- Holds the emergency stop button of a radio-controlled mower so that a hand from behind finds it at once, and boughs sliding back from the front do not press it.
- It sits under an opening, 72 wide and 60 long, in a 4 mm steel panel that slopes 39° down to the rear.
- Datum: the opening's lower edge. The panel's upper edge lies 57 mm ahead of it and 46 mm higher. The panel's rear skirt is 15 mm behind it.
- Button: for a 22 mm hole. Its head is 40 across and stands 39 above its seat. Its contacts, 30 × 36, reach 47 below.
- A hard slap of the hand, taken as 300 N.
- Rain and washing: water must not stand round the button.
- 150 a year.

The button needs a level seat in a sloping panel, so I fold a small open box from 2 mm S235 and weld it under the opening. Its floor is level and meets the panel at the rear, where the hand comes from. The back wall rises about 40 mm to the panel's underside, and two tapering cheeks follow the slope.

With the floor at the opening's lower edge, the top of the head stays about 8 mm below the panel's upper edge. A bough that stays level slides past. But the panel falls away at 39° and the head stands up to 20 mm proud of it, so on the bare panel a bough that follows the slope down would press the button. Sunk that deep, the head would be lost to a slapping hand, which is wider than the opening. So the pocket stays as it is, and I ask the panel's designer for two upright 4 mm plates, welded on top of the panel, their inner faces 50 mm to the left of the button's middle and 90 mm to the right. Their top edges lie level, 3 mm above the head, and run back 59 mm from the slope to the panel's rear edge. There the plates are 48 mm high, with their corners rounded to 5 mm for the hand's sake. Until the panel is drawn with them, the pocket misses this need and must not be made. With them, boughs lying across the mower, up to about 10° askew, ride over the head. If the plates ended at the opening's lower edge, a bough only 1° askew would tip off the right-hand one on to the button. A large hand is about 120 mm wide with its thumb, so the 140 mm between the plates lets it down on the button from behind, glove and all. A bough that lies further askew, or a thin one that comes lengthwise between the plates, can still press it, which stops the mower. For these the need stays missed.

Inside, the pocket is 76 mm wide, 2 mm more than the opening on each side, which leaves an edge to weld. In the opening, the 40 mm head has 16 mm on each side for fingers. The cheeks start 9 mm ahead of the floor's rear edge, and water runs out through the gaps. The hole is 22.3 mm.

The model, in build123d:

```python
"""Stop pocket, in the mower's coordinates: x to the right, y forward, z up.
The brief's datum, the opening's lower edge, has its middle at (-170, -74.7, 587.4), on the panel's underside."""

import math
from build123d import *

SIDES = (-1, 1)  # left, right
X, Y, Z = Vector(1, 0, 0), Vector(0, 1, 0), Vector(0, 0, 1)
BEND_R = {1: 1, 1.5: 1.5, 2: 2.5, 3: 4, 4: 5, 5: 6, 6: 8}  # inside radius for each sheet thickness
TOP_FRONT = Vector(222, -18, 633)
TOP_REAR = Vector(255, -90, 575)
POCKET_X, POCKET_W, POCKET_Z, POCKET_BACK, POCKET_T, STOP_Y, STOP_HOLE = -170, 76, 586, -27, 2, -53, 22.3  # 22 mm panel hole


def along(point, way, x_dir=None):
    """A place at point whose z axis runs that way."""
    return Location(Plane(Vector(point), x_dir=x_dir, z_dir=Vector(way)))


def flip(point, side):
    return Vector(point.X * side, point.Y, point.Z)


def normal_of(corners):
    return sum((a.cross(b) for a, b in zip(corners, [*corners[1:], corners[0]])), Vector()).normalized()


def facing(corners, way):
    """The plane of these corners, its normal on the side of way."""
    normal = normal_of(corners)
    return Plane(corners[0], x_dir=corners[1] - corners[0], z_dir=normal if normal.dot(Vector(way)) > 0 else -normal)


def meet(plane, x=None, y=None, z=None):
    """The point of a plane that has the two given coordinates."""
    way = X if x is None else Y if y is None else Z
    start = Vector(x or 0, y or 0, z or 0)
    return start + way * ((plane.origin - start).dot(plane.z_dir) / way.dot(plane.z_dir))


def flange(a, b, way, length, inset=0.0, taper=0.0):
    """The corners of a flange on the edge from a to b."""
    a, b, way = Vector(a), Vector(b), Vector(way).normalized()
    edge = (b - a).normalized()
    a, b = a + edge * inset, b - edge * inset
    return [a, b, b + way * length - edge * taper, a + way * length + edge * taper]


def fold(t, side, *faces, inside=None):
    """Folded sheet of thickness t, lying on that side of the first face. Each further face starts with an edge that lies on an edge of an
    earlier one, and is bent from it; a flange that ends short of the corner gets a relief."""
    faces = [[Vector(p) for p in corners] for corners in faces]
    if normal_of(faces[0]).dot(Vector(side)) < 0:
        faces[0].reverse()
    flats = [Face(Wire.make_polygon(corners)) for corners in faces]
    bends = []

    def strip(start, edge, inward, u0, u1, depth):
        return Face(Wire.make_polygon([start + edge * u + inward * v for u, v in ((u0, -0.5), (u1, -0.5), (u1, depth), (u0, depth))]))

    for j, child in enumerate(faces[1:], 1):
        i, a, b = next((i, a, b) for i, parent in enumerate(faces[:j]) for a, b in zip(parent, [*parent[1:], parent[0]])
                       if all((p - a).length + (b - p).length - (b - a).length < 1e-6 for p in child[:2]))
        edge, length = (b - a).normalized(), (b - a).length
        u0, u1 = sorted((p - a).dot(edge) for p in child[:2])
        if (child[1] - child[0]).dot(edge) > 0:
            child.reverse()
        n0, n1 = normal_of(faces[i]), normal_of(child)
        in0, in1 = n0.cross(edge), edge.cross(n1)
        convex = in1.dot(n0) < 0
        radius = (inside or BEND_R[t]) + (0 if convex else t)
        back = radius * math.tan(math.radians(n0.get_angle(n1)) / 2)
        cuts = [strip(a, edge, in0, u0 if u0 > 3 * t else -3 * back, u1 if length - u1 > 3 * t else length + 3 * back, back)]
        cuts += [strip(a, edge, in0, u, u + t, back + t) for u, room in ((u0 - t, u0), (u1, length - u1)) if room > 3 * t]
        flats[i] = flats[i].cut(*cuts).faces().sort_by(SortBy.AREA)[-1]
        flats[j] = flats[j].cut(strip(a, edge, in1, u0 - 4 * back, u1 + 4 * back, back)).faces().sort_by(SortBy.AREA)[-1]
        bends.append((i, j, a, edge, in0, in1, n0, n1, back, radius if convex else -radius, u0, u1))
    solids = [Solid.extrude(flat, normal_of(corners) * t) for flat, corners in zip(flats, faces)]
    for i, j, a, edge, in0, in1, n0, n1, back, radius, u0, u1 in bends:
        for k, inward in ((i, in0), (j, in1)):
            ends = [(Vector(v) - a).dot(edge) for v in flats[k].vertices() if abs((Vector(v) - a).dot(inward) - back) < 1e-5]
            u0, u1 = max(u0, min(ends)), min(u1, max(ends))
        centre, middle = a + edge * u0 + in0 * back - n0 * radius, (n0 + n1).normalized()
        arcs = [Edge.make_three_point_arc(*(centre + n * r for n in (n0, middle, n1))) for r in (radius, radius + t)]
        rims = [Edge.make_line(centre + n * radius, centre + n * (radius + t)) for n in (n0, n1)]
        solids.append(Solid.extrude(Face(Wire([*arcs, *rims])), edge * (u1 - u0)))
    return solids[0].fuse(*solids[1:], tol=1e-5).clean() if bends else solids[0]


def holes(points, way, d, reach):
    """Round holes at these points, which reach so far to both sides."""
    with Locations(*[along(p, way) for p in points]):
        Cylinder(d / 2, 2 * reach, mode=Mode.SUBTRACT)


def across(a, b):
    """The face between the edge a, b and its mirror image."""
    return [flip(a, -1), a, b, flip(b, -1)]


TOP_PLANE = facing(across(TOP_FRONT, TOP_REAR), Z)
POCKET_SILL = meet(TOP_PLANE, x=POCKET_X, z=POCKET_Z + 0.1)

xs = [POCKET_X + s * POCKET_W / 2 for s in SIDES]
rear, top = POCKET_SILL.Y, meet(TOP_PLANE, x=0, y=POCKET_BACK).Z - 0.1
floor = [Vector(xs[0], rear, POCKET_Z), Vector(xs[1], rear, POCKET_Z), Vector(xs[1], POCKET_BACK, POCKET_Z), Vector(xs[0], POCKET_BACK, POCKET_Z)]
cheeks = [[Vector(x, rear + 9, POCKET_Z), Vector(x, POCKET_BACK - 0.5, POCKET_Z), *[meet(TOP_PLANE, x=x, y=y) - Z * 0.1 for y in (POCKET_BACK - 0.5, rear + 9)]] for x in xs]
with BuildPart() as part:
    add(fold(POCKET_T, -Z, floor, flange(floor[2], floor[3], Z, top - POCKET_Z, inset=0.5), *cheeks))
    holes([(POCKET_X, STOP_Y, POCKET_Z)], Z, STOP_HOLE, POCKET_T + 1)

result = part.part
```
